- Wanted: the fixed toothed jaw of a pipe wrench, 20,000 a year, replaceable in an aluminium handle.
- Datum: the jaw's outer end, on the handle's flat seat. x points out of the seat, y inward along it. The seat runs from y = 0 to 24 mm; there is room to y = 28.
- The seat has a pocket from y = 3.3 to 19.7 mm, 8.4 mm wide, 10.5 deep, with 3.2 mm corner radii and a 0.5 mm chamfer round its mouth. A 3 mm pin crosses it at x = -5.5, y = 9.5; it must carry no working load.
- The opposite jaw is 18 mm wide. When shut, its tooth line passes x = 7 at y = 24.7 and x = 10.5 at y = 1.5. The two must meet at the inner end only.
- On 1 inch pipe the jaw takes 14 kN toward the seat and 5 kN inward along it.
- It must bite steel pipe, wet and gritty, for years.

Biting steel pipe takes hard teeth, and a piece this short sees little bending, so it can be hardened right through: 42CrMo4 at 54 HRC, drop forged close to shape.

The body is 28 x 18 mm and stands 7 mm proud; its inner 4 mm overhang the seat. It spreads the 14 kN over about 270 mm2 of seat, or 52 MPa, which aluminium bears.

A lug 16 x 8 x 10 mm fills the pocket with 0.2 mm of play. The inward 5 kN goes through its end, which bears over about 7 mm of depth once bedded in: 5000 / (8 x 7) = 89 MPa. The pin hole is 3.8 mm, so the lug reaches the pocket's end before it touches the pin.

Eight saw teeth at 2.9 mm pitch have their roots rounded to 0.5 mm against cracking. Past the last tooth a short land falls away at 8.5 degrees, parallel to the other jaw, and takes the contact when they shut.

Seat and teeth are milled and the hole is drilled before hardening; the sides are ground after it. The ends keep their forging draft.

The model, in CadQuery:

```python
"""Heel jaw."""

from math import cos, radians, tan
import cadquery as cq

HEEL_LEAN = 8.5
FORGE_DRAFT = 6
STOCK = 1
CORNER_R = 1.5
JAW_WIDE = 18
TEETH, TOOTH_PITCH, TOOTH_SLOPE, ROOT_R = 8, 2.9, 35, 0.5
HEEL_LONG, HEEL_HIGH, PIN = 28, 7, (-5.5, 9.5)
HEEL_TEETH = (HEEL_HIGH, 1.5, 0)
HEEL_PARTING = HEEL_HIGH / 2
LUG_HOLE = 3.8
LUG_FROM = 3.5
LUG_TO = 19.5
LUG_THICK = 8
LUG_DEEP = 10
LUG_R = 3
SIDE_STOCK, LUG_STOCK = 0.45, 0.8  # on the forging's sides at its parting, and on the foot of its lug


def rounded(wide, high, radius):
    """A rectangle with round corners."""
    return cq.Sketch().rect(wide, high).vertices().fillet(radius)


def tooth_gaps(run_out):
    """The room in front of a row of saw teeth: tips along -y, metal at +x. Past the last tip the face falls away by run_out."""
    run = TOOTH_PITCH * cos(radians(TOOTH_SLOPE)) ** 2
    last, past = -TEETH * TOOTH_PITCH, 4
    corners = [(-past, 2), (0, 2)]
    for k in range(TEETH):
        corners += [(0, -k * TOOTH_PITCH), (run * tan(radians(TOOTH_SLOPE)), -k * TOOTH_PITCH - run)]
    corners += [(0, last), (past * tan(radians(run_out)), last - past), (-past, last - past)]
    return (
        cq.Workplane("XY", origin=(0, 0, -JAW_WIDE))
        .polyline(corners)
        .close()
        .extrude(2 * JAW_WIDE)
        .edges("|Z")
        .edges(">X")  # the roots
        .fillet(ROOT_R)
    )


def lug(wider=0, deeper=0, taper=0):
    """The heel jaw's lug, as milled or as forged."""
    return (
        cq.Workplane("ZY", origin=(0, (LUG_FROM + LUG_TO) / 2, 0))
        .placeSketch(rounded(LUG_THICK + 2 * wider, LUG_TO - LUG_FROM + 2 * wider, LUG_R + wider))
        .extrude(LUG_DEEP + deeper, taper=taper)
    )


def lug_foot(x):
    """Selects the edges around the lug where it meets a face at x."""
    return cq.selectors.BoxSelector(
        (x - 0.1, LUG_FROM - 1, -LUG_THICK), (x + 0.1, LUG_TO + 1, LUG_THICK)
    )


def heel_forging():
    """The heel jaw as forged."""
    return (
        cq.Workplane("YZ", origin=(HEEL_PARTING, HEEL_LONG / 2, 0))
        .placeSketch(rounded(HEEL_LONG, JAW_WIDE + 2 * SIDE_STOCK, CORNER_R))
        .extrude(HEEL_HIGH / 2 + STOCK, taper=FORGE_DRAFT)
        .mirror("YZ", (HEEL_PARTING, 0, 0), union=True)
        .union(lug(LUG_STOCK, taper=FORGE_DRAFT))
        .edges(lug_foot(-STOCK))
        .fillet(2)
        .faces("<X")
        .edges()
        .fillet(CORNER_R)
    )


# the ground sides, the milled seat and the foot of the lug; the rest stays as forged
heel = (
    cq.Workplane("XY")
    .box(HEEL_HIGH + STOCK, 100, JAW_WIDE, centered=(False, True, True))
    .union(lug(deeper=STOCK))
    .edges(lug_foot(0))
    .fillet(ROOT_R)
    .intersect(heel_forging())
)

# teeth; the land at the inner end meets the opposite jaw when the two shut
heel = heel.cut(tooth_gaps(HEEL_LEAN).rotate((0, 0, 0), (0, 0, 1), 180).translate(HEEL_TEETH))

pin_hole = (
    cq.Workplane("XY", origin=(0, 0, -JAW_WIDE))
    .moveTo(*PIN)
    .circle(LUG_HOLE / 2)
    .extrude(2 * JAW_WIDE)
)
heel = heel.cut(pin_hole)

result = heel
```
